The front of a mains-powered panel controller shows five digits, eight lamps and four keys and covers a 90 mm cut-out within 96 × 96 mm, 2,000 a year, at 0 to 45 °C. In millimetres from the panel's face and the axis, it takes a board 84 square whose front lies 3.6 forward, on 2.2 tapping screws at 54 × 78, with digits 64 × 19 × 8 centred at (3.7, 11.7), lamps 3 across at (−33.4, 19.2) and, at y −18.7, x −28, −22, −16, −10, 8.4, 18.4 and 28.4, and keys 10 × 5.6 from (−3, −33.3) at 12 pitch; a 0.45 foil covers all but the keys. Behind, it meets a case collar 91.5 square, 2 thick and 5.5 high, with barbs 8 wide, 0.8 proud, catching 3.2 forward at x ±25, top and bottom, and two board horns at (±39.75, −28.8) push 5.4 forward with up to 60 N.

Openings, bosses and stops for a whole front are cheapest in one moulding, here of flame-rated ABS. The bezel is 96 mm square and 13 mm deep, with 2 mm sides and a 2.5 mm face. A recess 0.6 mm deep leaves the foil's edge just below the surface, where a finger can't lift it.

The digits stand in one 64.6 × 19.6 mm window. Lamp holes are 3.4 mm, with lead-ins behind, and the key slots leave 0.2 mm all round. Four bosses reach back to the board.

Ribs end 5.5 mm from the panel: two crossed ones meet the horns after 0.1 mm, and eight stop the collar. Four windows, 9 mm wide, take the barbs, and slides above and below form them in the mould. Four further ribs stand 0.3 mm inside the collar. The barbs lap by 0.6 mm, so squeezing the case can't free them.

CAD program (CadQuery, mm):

```python
"""Bezel."""

import cadquery as cq
from math import radians, tan

WALL = 2
PLAY = 0.2
BEZEL, BEZEL_SIDE, BEZEL_DEPTH, BEZEL_FACE = 96, 10, 13, 88
FACE_BACK = 10.5
OVERLAY = [(-38, 39.5), (-38, -39.5), (-20.5, -39.5), (-10.5, -27), (38, -27), (38, 39.5)]
RECESS = 0.6
OVERLAY_R = 1
WINDOW_AT = (3.7, 11.7)
DIGIT = (12.6, 19, 8)
DIGIT_PITCH = 12.8
DIGITS = [(WINDOW_AT[0] + i * DIGIT_PITCH, WINDOW_AT[1]) for i in range(-2, 3)]
LAMP_HOLE, LAMP_ROW = 3.2, -18.7
LAMPS = [(-33.4, 19.2)] + [(-28 + 6 * i, LAMP_ROW) for i in range(4)] + [(8.4 + 10 * i, LAMP_ROW) for i in range(3)]
KEY = (10, 5.6)
KEYS = [(-3 + 12 * i, -33.3) for i in range(4)]
COLLAR, COLLAR_H, COLLAR_R, STOP_SPAN = 91.5, 5.5, 2, 70
BARB_W = 8
BARB_Z = 3.2
BARB_SPAN = 50
BACKER, BACKER_SPAN, BACKER_LEAD = (1.3, 5), 36, 0.7
BOSS = 4.8
PILOT = 1.75
FRONT_SCREWS = (54, 78)
PCB = 1.6
FRONT_Z = 2
BOARD_W = 83
HORN_W = 3.5
POWER_Y = -29.6


def overlay_outline(z):
    outline = cq.Wire.makePolygon([cq.Vector(x, y, z) for x, y in OVERLAY], close=True)
    return outline.fillet2D(OVERLAY_R, outline.Vertices())


def level(z):
    return cq.Workplane("XY", origin=(0, 0, z))


half, side = BEZEL / 2, BEZEL / 2 - BEZEL_SIDE * tan(radians(1))
bezel = cq.Workplane("XY").rect(BEZEL, BEZEL).extrude(BEZEL_DEPTH, taper=1)

# bevels, left and right
bevels = (
    cq.Workplane("XZ")
    .polyline([(side, BEZEL_SIDE), (half, BEZEL_DEPTH), (BEZEL_FACE / 2, BEZEL_DEPTH)])
    .close()
    .extrude(half, both=True)
    .mirror("YZ", union=True)
)
bezel = bezel.cut(bevels).edges("not <Z").fillet(0.5)

cavity = (
    cq.Workplane("XY")
    .placeSketch(cq.Sketch().rect(BEZEL - 2 * WALL, BEZEL - 2 * WALL).vertices().fillet(COLLAR_R))
    .extrude(FACE_BACK, taper=1)
    .faces(">Z")
    .edges()
    .chamfer(1.5)
)
bezel = bezel.cut(cavity)

# ribs that stop the power board's horns and the case
horn_x, horn_y = (BOARD_W - HORN_W) / 2, POWER_Y + PCB / 2
stop_at = COLLAR / 2 - 0.5
horn_ribs = (
    level(FACE_BACK)
    .pushPoints([(-horn_x, horn_y), (horn_x, horn_y)])
    .rect(1.3, 4)
    .extrude(COLLAR_H - FACE_BACK, taper=1)
    .pushPoints([(-horn_x - 3.5, horn_y), (horn_x + 3.5, horn_y)])
    .rect(7, 1.3)
    .extrude(COLLAR_H - FACE_BACK, taper=1)
)
case_ribs = (
    level(FACE_BACK)
    .rarray(2 * stop_at, STOP_SPAN, 2, 2)
    .rect(2.5, 1.3)
    .rarray(STOP_SPAN, 2 * stop_at, 2, 2)
    .rect(1.3, 2.5)
    .extrude(COLLAR_H - FACE_BACK, taper=1)
)
bezel = bezel.union(horn_ribs).union(case_ribs)

# ribs that back the collar, so a grip on the case can't free the barbs
backers = (
    level(FACE_BACK)
    .rarray(BACKER_SPAN, COLLAR - 2 * (WALL + PLAY) - BACKER[1], 2, 2)
    .rect(*BACKER)
    .extrude(FRONT_Z + PCB + PLAY - FACE_BACK, taper=1)
    .faces("<Z")
    .edges("<Y or >Y")
    .chamfer(BACKER_LEAD)
)
bezel = bezel.union(backers)

# snap windows
bezel = bezel.cut(
    level(BARB_Z - PLAY)
    .rarray(BARB_SPAN, BEZEL, 2, 2)
    .rect(BARB_W + 1, 2 * WALL + 1)
    .extrude(COLLAR_H - BARB_Z + PLAY)
)

bezel = bezel.cut(
    level(BEZEL_DEPTH)
    .newObject([overlay_outline(BEZEL_DEPTH)])
    .toPending()
    .offset2D(PLAY)
    .extrude(-RECESS)
)

bezel = bezel.cut(
    level(FACE_BACK)
    .pushPoints([WINDOW_AT])
    .rect(len(DIGITS) * DIGIT_PITCH + 0.6, DIGIT[1] + 0.6)
    .pushPoints(LAMPS)
    .circle((LAMP_HOLE + PLAY) / 2)
    .pushPoints(KEYS)
    .slot2D(KEY[0] + 2 * PLAY, KEY[1] + 2 * PLAY)
    .extrude(BEZEL_DEPTH)
)

# lead-ins for the lamps
bezel = bezel.cut(
    level(FACE_BACK).pushPoints(LAMPS).circle((LAMP_HOLE + PLAY) / 2 + 0.5).extrude(0.5, taper=45)
)

# board bosses
bezel = bezel.union(
    level(FACE_BACK)
    .rarray(*FRONT_SCREWS, 2, 2)
    .circle(BOSS / 2)
    .extrude(FRONT_Z + PCB - FACE_BACK, taper=1)
)
bezel = bezel.cut(
    level(FRONT_Z + PCB)
    .rarray(*FRONT_SCREWS, 2, 2)
    .circle(PILOT / 2)
    .extrude(FACE_BACK - FRONT_Z - PCB + 0.3)
)

result = bezel
```
